- The visible half of a two-piece tubeless motorcycle rim, 18 x MT 11.5 to ETRTO.
- Datum: the back face of the wheel centre; plus is outward, toward the open side.
- Wheel centre: a round plate 424 mm across and 36 thick, from 0 outward, with a 3 mm chamfer at its back edge. It has 36 M5 threads and three evenly spaced 5 mm dowels, midway between threads, on a 408.2 mm circle.
- The other rim half lies behind this one; the same screws pass through both from behind. A bead of silicone in the vee between the halves, on the tyre's side, seals the joint.
- Tyre: bead seat 459.2 mm at 5 degrees, flange face at +142, 489 mm over the flange.
- Valve: clamp-in type for an 8.3 mm hole, at +54.
- Loads: 9 kN from a pothole, 1,000 N m of drive, 2.9 bar.
- Runout matters; dowel places in a formed part scatter by about 0.13 mm.
- 60 a year; looks count.

At 60 a year a deep, thin ring like this suits spinning. I spin it soft from 6061 sheet, solution treat it, size it on the mandrel and age it to T6. How much it moves in heat treatment has to be tried. Outward of the hump, toward the open side, the wall narrows again by about 1 mm, so the mandrel must come apart to let the half off.

Spinning gives one wall, 4 mm, and wants soft bends. From a flat flange the wall turns out around the wheel centre with 0.5 mm of room, steps up to the bead seat over a 1.3 mm safety hump, and ends in the tyre flange. At the first bend that room runs out: the wheel centre's 3 mm chamfer starts at radius 209 mm and the bend at 208.5, so the plate's edge would bite 0.03 mm into the wall. I ask the wheel centre's designer for a 4 mm chamfer instead: it starts at 208, still on the flat flange, and clears the bend. The rim keeps its 4 mm bend, as a tighter one would be harder to spin. The well is 13 mm deep, so that a bead can drop in while the other side goes over the flange.

Round dowel holes would jam with that scatter. Three radial slots, 6 x 5.05 mm, centre the half by their flanks and leave the length free. The dowels carry no working load: 36 screws at 7 kN hold 50 kN by friction, against 4.9 kN from the drive. The screw holes are 5.5 mm.

The part in FreeCAD (millimetres):

```python
"""Outer rim. Z = 0 is its face against the other half, 4 mm behind the brief's datum; Z points outward."""

import FreeCAD as App
import Part
from FreeCAD import Vector
from math import atan2, copysign, cos, radians, sin, tan

CLEAR = {4: 4.5, 5: 5.5, 6: 6.6, 8: 9, 10: 10.5, 12: 13}
RIM_R, RIM_BORE_R, WELL_R, SEAT_R = 244.5, 199, 212.5, 229.6  # the well, 13 deep to let the tyre's bead over the flange
RIM_T, RIM_BEND, RIM_HALF, WELL_Z, RAMP_Z, LIP = 4, 4, 146, 76, 96, 13
SEAT_W, SEAT_ANGLE, HEEL_R, LIP_R, HUMP, HUMP_W = 16, 5, 2.5, 12, 1.3, 11  # on the tyre's side
RIM_SCREWS, RIM_SCREW_R = 36, 204.1
RIM_PINS, RIM_PIN_SLOT = 3, (6, 5.05)
VALVE_D, VALVE_Z, VALVE_ANGLE = 8.3, 58, 30  # standard 8.3 valve hole

ORIGIN, Z_AXIS = Vector(0, 0, 0), Vector(0, 0, 1)


def rim_line():
    """The inside of a rim half, as it lies on the mandrel: its corners (radius, z) and the radii of its bends."""
    foot, lip, slope = RIM_HALF - SEAT_W, RIM_HALF + RIM_T, tan(radians(SEAT_ANGLE))
    low, high = [SEAT_R - RIM_T + (z - RIM_HALF) * slope for z in (foot, lip)]
    points = [(RIM_BORE_R, RIM_T), (WELL_R, RIM_T), (WELL_R, WELL_Z), (low, RAMP_Z), (low, foot - HUMP_W), (low + HUMP, foot - HUMP_W / 2),
              (low, foot), (high, lip), (RIM_R - RIM_T, lip), (RIM_R - RIM_T, RIM_HALF + LIP)]
    return points, [RIM_BEND, 15, 15, 8, 8, 8, HEEL_R + RIM_T, LIP_R - RIM_T]


def rim_bends(thickness=0):
    """The start, middle and end of each bend, at a thickness out from the rim line."""
    points, radii = rim_line()
    headings = [atan2(q[1] - p[1], q[0] - p[0]) for p, q in zip(points, points[1:])]
    bends = []
    for (x, z), radius, a, b in zip(points[1:-1], radii, headings, headings[1:]):
        reach = radius * tan(abs(b - a) / 2)
        r = copysign(radius, b - a)  # positive where the line turns left
        cx = x - reach * cos(a) - r * sin(a)
        cz = z - reach * sin(a) + r * cos(a)
        bends.append([Vector(cx + (r + thickness) * sin(h), 0, cz - (r + thickness) * cos(h)) for h in (a, (a + b) / 2, b)])
    return bends


def make_pin_slot():
    length, width = RIM_PIN_SLOT
    r = width / 2
    x1, x2 = RIM_SCREW_R - length / 2 + r, RIM_SCREW_R + length / 2 - r
    outline = [
        Part.LineSegment(Vector(x1, -r, 0), Vector(x2, -r, 0)),
        Part.Arc(Vector(x2, -r, 0), Vector(x2 + r, 0, 0), Vector(x2, r, 0)),
        Part.LineSegment(Vector(x2, r, 0), Vector(x1, r, 0)),
        Part.Arc(Vector(x1, r, 0), Vector(x1 - r, 0, 0), Vector(x1, -r, 0)),
    ]
    return Part.Face(Part.Wire([curve.toShape() for curve in outline])).extrude(Vector(0, 0, RIM_T))


def make_inner_rim():
    bore_top, bore_bottom = Vector(RIM_BORE_R, 0, RIM_T), Vector(RIM_BORE_R, 0, 0)
    lip_inside, lip_outside = Vector(RIM_R - RIM_T, 0, RIM_HALF + LIP), Vector(RIM_R, 0, RIM_HALF + LIP)

    profile = []
    last = bore_top
    for start, middle, end in rim_bends():
        profile += [Part.LineSegment(last, start), Part.Arc(start, middle, end)]
        last = end
    profile += [Part.LineSegment(last, lip_inside), Part.LineSegment(lip_inside, lip_outside)]
    last = lip_outside
    for start, middle, end in reversed(rim_bends(RIM_T)):
        profile += [Part.LineSegment(last, end), Part.Arc(end, middle, start)]
        last = start
    profile += [Part.LineSegment(last, bore_bottom), Part.LineSegment(bore_bottom, bore_top)]
    rim = Part.Face(Part.Wire([curve.toShape() for curve in profile])).revolve(ORIGIN, Z_AXIS, 360)

    hole = Part.makeCylinder(CLEAR[5] / 2, RIM_T, Vector(RIM_SCREW_R, 0, 0))
    holes = [hole.rotated(ORIGIN, Z_AXIS, (i + 0.5) * 360 / RIM_SCREWS) for i in range(RIM_SCREWS)]
    pin = make_pin_slot()
    pins = [pin.rotated(ORIGIN, Z_AXIS, i * 360 / RIM_PINS) for i in range(RIM_PINS)]
    return rim.cut(holes + pins)


valve = Part.makeCylinder(
    VALVE_D / 2, 4 * RIM_T, Vector(WELL_R - 2 * RIM_T, 0, VALVE_Z), Vector(1, 0, 0)
).rotated(ORIGIN, Z_AXIS, VALVE_ANGLE)

result = make_inner_rim().cut(valve)
Part.show(result)
```
